- Pressed by one finger, it opens a valve that lets air into a suction foot, so that the foot can be slid.
- It runs in a gland with a 2.5 mm bore, 9 mm long. The gland's outer face has a mouth 3.5 mm across and 0.7 mm deep, where the air arrives. A slot 1 mm wide and 0.7 mm deep runs right across that face and feeds the mouth when the head covers it.
- Behind the gland a 2.4 x 1 mm O-ring sits round this part, held in a 0.85 mm gap between the gland's end and a poppet. The poppet has an M2 thread, 3.9 mm deep.
- Stroke 1.5 mm, ended by the gland's outer face. A spring behind the poppet returns it with 5 to 7.3 N.
- Pressed, it must open at least 0.85 mm² through the bore. Released, it must not leak at 60 kPa below atmosphere.
- A 7 mm socket has to pass over it.
- 500 a year, wiped with isopropanol.

The air has to pass along the stem when the button is down, yet the O-ring needs a full round to seal on. A flat does both if it ends in the right place.

It is cut 0.6 mm into the 2.5 mm circle, which leaves 0.9 mm² open in the bore. It starts 0.2 mm under the head, so it reaches the gland's mouth when pressed. It ends 10 mm down: 1 mm past the gland with the button in, and 0.5 mm short of the O-ring.

The stem is 2.47 mm, for 0.03 mm of play, and 11.35 mm long: 1.5 of stroke, 9 of gland and 0.85 for the squeezed ring. Its end is a shoulder for the poppet, followed by an M2 stud 3.2 mm long with its neck.

The head is 5.5 mm across, small enough for the socket, and 2 mm high.

The neck behind the thread is only 1.4 mm thick and has to stand tightening, so the button is turned from free-cutting steel and blackened.

The part in CadQuery (millimetres):

```python
"""Vent button. Origin under the head."""

import cadquery as cq

LEAD_D = 4.76
RELIEF = {2: (1.4, 1.2), 2.5: (1.9, 0.8), 4: (2.9, 1.5), 5: (3.7, 1.5), 6: (4.8, 1.5), LEAD_D: (4.3, 1.5)}  # diameter, width
RUN = 0.03  # play of running shafts
GLAND_H = 1.5
GLAND_L = 7.5
BUTTON_D, BUTTON_H, VENT_CHAMFER = 5.5, 2, 0.3
STEM_D, VENT_STROKE = 2.5, 1.5
STEM_THREAD, STEM_THREAD_L, STEM_FLAT, STEM_FLAT_AT, STEM_FLAT_L = 2, 3.2, 0.6, 0.2, 9.8
VENT_RING_ROOM = 0.85
STEM_L = VENT_STROKE + GLAND_H + GLAND_L + VENT_RING_ROOM


def stud(d, length):
    """An outside thread with its relief and chamfer, down from the shoulder."""
    neck, width = RELIEF[d]
    relief = cq.Workplane("XY").circle(neck / 2).extrude(-width)
    return (
        cq.Workplane("XY", origin=(0, 0, -width))
        .circle(d / 2)
        .extrude(-(length - width))
        .faces("<Z")
        .edges()
        .chamfer((d - neck) / 2)
        .union(relief)
    )


stem = cq.Workplane("XY").circle((STEM_D - RUN) / 2).extrude(-STEM_L)

# flat along which the air enters
flat = (
    cq.Workplane("XY", origin=(STEM_D / 2, 0, -STEM_FLAT_AT))
    .rect(2 * STEM_FLAT, STEM_D)
    .extrude(-STEM_FLAT_L)
)

button = (
    cq.Workplane("XY")
    .circle(BUTTON_D / 2)
    .extrude(BUTTON_H)
    .faces(">Z")
    .edges()
    .chamfer(VENT_CHAMFER)
    .union(stem)
    .union(stud(STEM_THREAD, STEM_THREAD_L).translate((0, 0, -STEM_L)))
    .cut(flat)
)

result = button
```
